- Two of these hold a 19 kg battery box to the rails of a mannequin's base. The box comes off daily for charging, without tools.
- Box: an upright rear wall of 1.2 mm steel, 142 mm high, to which the lug is fixed for good.
- Rail: its top is level with the box's underside. An M6 rivet nut sits in it, 34 mm behind the wall, with a head 1.5 mm high.
- A wing screw M6 x 16 goes in from above. Its wings reach 16.5 mm from its axis, and gloved fingers must get round them.
- Position scatter between box and rail: up to 1 mm.
- Load: kicks and tugs along the rails, up to 100 N on each lug.
- Mud and rain; 300 a year.

A plain angle does it, laser-cut from 2 mm DC01 and bent once. It is the box's own kind of steel, so it can be spot-welded to the wall and powder-coated with it. The upright leg is 30 mm wide and 28 high, which gives the welds room.

The foot reaches out 44 mm, 10 beyond the screw's axis. It rests on the nut's head, 1.5 mm above the rail. The hole is 8 mm, so an M6 screw finds its nut with 1 mm of play all round. With the screw 34 mm out, 15 mm stays free between wings and leg for a finger.

A kick bends the upright leg at its root: with the welds at mid-height, 100 N x 13 mm on 20 mm³ is 65 MPa, under half of the steel's lowest yield strength. The corners are rounded, 5 mm on the foot and 3 on the leg, since hands pass them every day.

CAD program (build123d, mm):

```python
"""Box lug."""

from build123d import *

ANGLE_T = 2
BOX_LUG = (44, 30, 28)
WING_SCREW_OUT = 34
LUG_HOLE = 8


def facing(point, way, x_dir=None):
    """The place at a point whose z axis points that way."""
    return Location(Plane(point, x_dir=x_dir, z_dir=way))


def bend(start, out, length, t, down=False):
    """A right-angle bend, of inside radius t, that starts on a flat sheet's underside (z = 0) at a point, toward a direction in degrees."""
    rim = Face(Wire.make_polygon([(0, -length / 2, 0), (0, length / 2, 0), (0, length / 2, t), (0, -length / 2, t)]))
    return Solid.revolve(rim, 90, Axis((0, 0, -t), (0, 1, 0)) if down else Axis((0, 0, 2 * t), (0, -1, 0))).moved(Location(start, out))


def upright(start, out, reach):
    """The face of a bent flange, so far beyond the start of its bend: x along the bend, y up, z outward."""
    return Plane(Location(start, out) * facing((reach, 0, 0), (1, 0, 0), (0, 1, 0)))


ANGLE_BEND = (-2 * ANGLE_T, 0)


def angle_outlines(size, hole_out=0):
    """An angle's foot, which points to -x, and its leg, whose back lies at x = 0."""
    reach, width, height = size
    with BuildSketch() as foot:
        with Locations(ANGLE_BEND):
            Rectangle(reach - 2 * ANGLE_T, width, align=(Align.MAX, Align.CENTER))
        fillet(foot.vertices().group_by(Axis.X)[0], 5)
        if hole_out:
            with Locations((-hole_out, 0)):
                Circle(LUG_HOLE / 2, mode=Mode.SUBTRACT)
    with BuildSketch() as leg:
        with Locations((0, 2 * ANGLE_T)):
            Rectangle(width, height - 2 * ANGLE_T, align=(Align.CENTER, Align.MIN))
        fillet(leg.vertices().group_by(Axis.Y)[-1], 3)
    return foot.sketch, leg.sketch


size = BOX_LUG
hole_out = WING_SCREW_OUT

foot, leg = angle_outlines(size, hole_out)
with BuildPart() as piece:
    extrude(foot, ANGLE_T)
    add(bend(ANGLE_BEND, 0, size[1], ANGLE_T))
    extrude(upright(ANGLE_BEND, 0, ANGLE_T) * leg, ANGLE_T)

result = piece.part
```
